- Two jobs in one piece: clamp an air piston on its rod, and enter a cushion seal near the end of the stroke.
- Datum: the piston's clamped face, distances rearward.
- Rod: 13.96 mm seat to 2.4 mm, then a cone, then M12 × 1.25 from 5.5 to 18.5 mm, where the rod ends.
- An O-ring, 14 × 1.5 mm, seals on the rod against the piston's face.
- Cushion seal: 26.2 mm lip, made to run on 27 mm. At the end of the stroke it sits about 9 mm from the datum, and it must be engaged for the last 14 mm.
- The pocket round the sleeve is 28 mm across; its floor comes to 27 mm.
- Pull on the thread: 2,803 N. It can be tightened only from the rear.
- Quantity: 6,000 a year.

Aluminium 6061-T6 carries the thread load: over about 11.5 mm of M12 thread the shear is 2,803 / (0.6 × π × 11.2 × 11.5) = 12 MPa. The part is turned from bar and anodised, which gives the lip a hard surface.

- **Length:** 25.5 mm, which leaves 1.5 mm to the pocket's floor. The 27 mm diameter runs to 23 mm, so the lip is engaged for about 14 mm.
- **Nose:** it tapers to 25.4 mm, smaller than the free lip, and slides in without catching.
- **O-ring recess:** 16.4 mm across and 2 mm deep, squeezing the 1.5 mm cord to 1.22 mm.
- **Drive:** an outside hexagon would spoil the sealing surface, so a socket for a 14 mm key is broached 5.5 mm deep in the end. A 16.4 mm relief below it gives the broach's chips somewhere to go and lets the tap run out.

The part in FreeCAD (millimetres):

```python
"""Rear sleeve."""

import math

import FreeCAD as App
import Part
from FreeCAD import Vector

LEAD = 0.3
POCKET_D = 28
HUB_GROOVE_D = 16.4
HUB_GROOVE_W = 2
SLEEVE_D, SLEEVE_L, NOSE_D, NOSE_L = POCKET_D - 1, 25.5, 25.4, 2.5
NUT_D = 12
NUT_START = 6
NUT_THREAD = 18.5
NUT_MOUTH = 14.2
KEY_AF, KEY_PILOT, KEY_L, KEY_RELIEF = 14, 14.2, 5.5, 16.4  # socket for a 14 mm key, over a relief for the broach


def half_section(points):
    """Half of a round piece's section, from (diameter, z) corners."""
    corners = [Vector(d / 2, 0, z) for d, z in points]
    return Part.Face(Part.makePolygon(corners + corners[:1]))


def sleeve_outside():
    """Corners of a cushion sleeve, from its O-ring recess at the piston round to its nose."""
    return [(HUB_GROOVE_D, HUB_GROOVE_W), (HUB_GROOVE_D, LEAD), (HUB_GROOVE_D + 2 * LEAD, 0), (SLEEVE_D - 2 * LEAD, 0),
            (SLEEVE_D, LEAD), (SLEEVE_D, SLEEVE_L - NOSE_L), (NOSE_D, SLEEVE_L)]


sleeve = half_section([
    *sleeve_outside(), (KEY_PILOT + 2 * LEAD, SLEEVE_L), (KEY_PILOT, SLEEVE_L - LEAD), (KEY_PILOT, SLEEVE_L - KEY_L),
    (KEY_RELIEF, SLEEVE_L - KEY_L), (KEY_RELIEF, NUT_THREAD), (NUT_D, NUT_THREAD), (NUT_D, NUT_START), (NUT_MOUTH, NUT_START), (NUT_MOUTH, HUB_GROOVE_W),
]).revolve(Vector(0, 0, 0), Vector(0, 0, 1), 360)

key_r = KEY_AF / 2 / math.cos(math.pi / 6)
hexagon = [Vector(key_r * math.cos(i * math.pi / 3), key_r * math.sin(i * math.pi / 3), SLEEVE_L) for i in range(6)]
key = Part.Face(Part.makePolygon(hexagon + hexagon[:1])).extrude(Vector(0, 0, -KEY_L))
sleeve = sleeve.cut(key).removeSplitter()

result = sleeve
Part.show(result)
```
